At the top of a robot's tower a lidar hangs dome down. This piece holds it and shields it from above. Datum: the lidar's axis.

- Lidar: 65 mm square, 265 g, with four M3 threads, 36 mm apart lengthwise and 48 across, 6 mm deep.
- Four posts of 8 mm below, with M4 threads in their ends, 43 mm apart lengthwise and 92 across.
- Somebody may lean on it with 200 N.
- Sleeves and cables must not catch on its top.
- Fifty are needed each year.

The plate must cover the lidar and reach its posts, which gives 69 x 110 mm: 2 mm beyond the housing lengthwise, and 9 mm beyond the posts' axes across. The corners are rounded to 4 mm.

It is 5 mm thick. Leaning on the middle gives 200 × 92 / 4 = 4.6 N m across the posts, and 4600 / (69 × 5² / 6) = 16 MPa. The thickness also takes both kinds of countersunk head, so the top stays flush and nothing catches. An M3 x 10 screw then reaches 5 mm into the lidar's 6 mm threads.

A flat outline and eight holes suit laser-cutting from 6061-T6 plate, with the holes drilled and countersunk in a jig.

The part in CadQuery (millimetres):

```python
"""Guard plate."""

import cadquery as cq

GUARD = (69, 110, 5)
GUARD_POSTS = (43, 92)
LIDAR_HOLES = (36, 48)
CLEAR = {2.5: 2.9, 3: 3.4, 4: 4.5, 5: 5.5, 6: 6.6, 8: 9}
SUNK_HEAD = {2.5: 4.7, 3: 6.72, 4: 8.96, 5: 11.2, 6: 13.44, 8: 17.92}  # ISO 10642; M2.5: ISO 14581

plate = (
    cq.Workplane("XY")
    .box(*GUARD, centered=(True, True, False))
    .edges("|Z")
    .fillet(4)
    .faces(">Z")
    .workplane(origin=(0, 0, 0))
    .rarray(*GUARD_POSTS, 2, 2)
    .cskHole(CLEAR[4], SUNK_HEAD[4], 90)
    .faces(">Z")
    .workplane(origin=(0, 0, 0))
    .rarray(*LIDAR_HOLES, 2, 2)
    .cskHole(CLEAR[3], SUNK_HEAD[3], 90)
)

result = plate
```
